A coloured accent should hide the joint between tyre and hub cover on a pool cleaner's wheel and let the owner see from the poolside that the wheel turns. Heights count outward from the wheel's flat disc. The tyre leaves a rebate from 50 to 52.3 mm radius with its floor at 1.4 mm and its side at 4 mm; the hub cover ends at 48.3 mm radius, leaves 1.6 mm under its edge beyond 46.3 mm radius, and has a hollow 2.5 mm high under a broad arm. A slot through that arm, 20.2 x 3.2 mm, runs outward from 18.9 mm radius. It sees sun and chlorine; 80,000 a year.

A plain ring would hardly show that it turns, so I add a mark: a 20 x 3 mm dash that comes up through the slot in the hub cover. A flat spoke, 6 mm wide and 1.6 mm thick, joins it to the ring in the hollow under the arm. The dash also fixes the ring's angle.

It is one injection moulding in coloured ASA, which keeps its colour in the sun and needs no paint. The visible band runs from 48.8 to 52.2 mm radius, covers the joint and stands 0.3 mm proud of the tyre's side.

An inner flange 1.6 mm thick reaches in to 46.8 mm radius under the cover's edge. The cover therefore holds the ring down, and it needs no hooks of its own.

The model, in OpenSCAD:

```openscad
// Tyre ring.
// Lies in the tyre's rebate and under the hub cover's edge; its dash clocks it.
// Z points outward, with z = 0 at the tyre's side, 4 mm out from the wheel's disc.

$fn = 192;

RIM_R = 50;
DISC_Z = -4;
RING_R0 = 48.8;
RING_R1 = 52.2;
RING_Z = -2.6;
RING_FLANGE_R = 46.8;
RING_FLANGE_Z = -2.4;
DASH_R0 = 19;
DASH_R1 = 39;
DASH_W = 3;

eps = 0.01;

module block(x0, x1, y0, y1, z0, z1) {
    translate([x0, y0, z0])
        cube([x1 - x0, y1 - y0, z1 - z0]);
}

module dash_plan() {
    hull()
        for (x = [DASH_R0 + DASH_W / 2, DASH_R1 - DASH_W / 2])
            translate([x, 0])
                circle(d = DASH_W);
}

module tyre_ring() {
    rotate_extrude()
        polygon([
            [RING_FLANGE_R, DISC_Z],
            [RIM_R - 0.3, DISC_Z],
            [RIM_R - 0.3, RING_Z],
            [RING_R1, RING_Z],
            [RING_R1, -0.1],
            [RING_R1 - 0.4, 0.3],
            [RING_R0 + 0.4, 0.3],
            [RING_R0, -0.1],
            [RING_R0, RING_FLANGE_Z],
            [RING_FLANGE_R, RING_FLANGE_Z]
        ]);
    block(DASH_R0 - 1.5, RING_FLANGE_R + 1, -3, 3, DISC_Z, RING_FLANGE_Z);
    translate([0, 0, RING_FLANGE_Z - eps])
        linear_extrude(0.3 - RING_FLANGE_Z + eps)
            dash_plan();
}

tyre_ring();
```
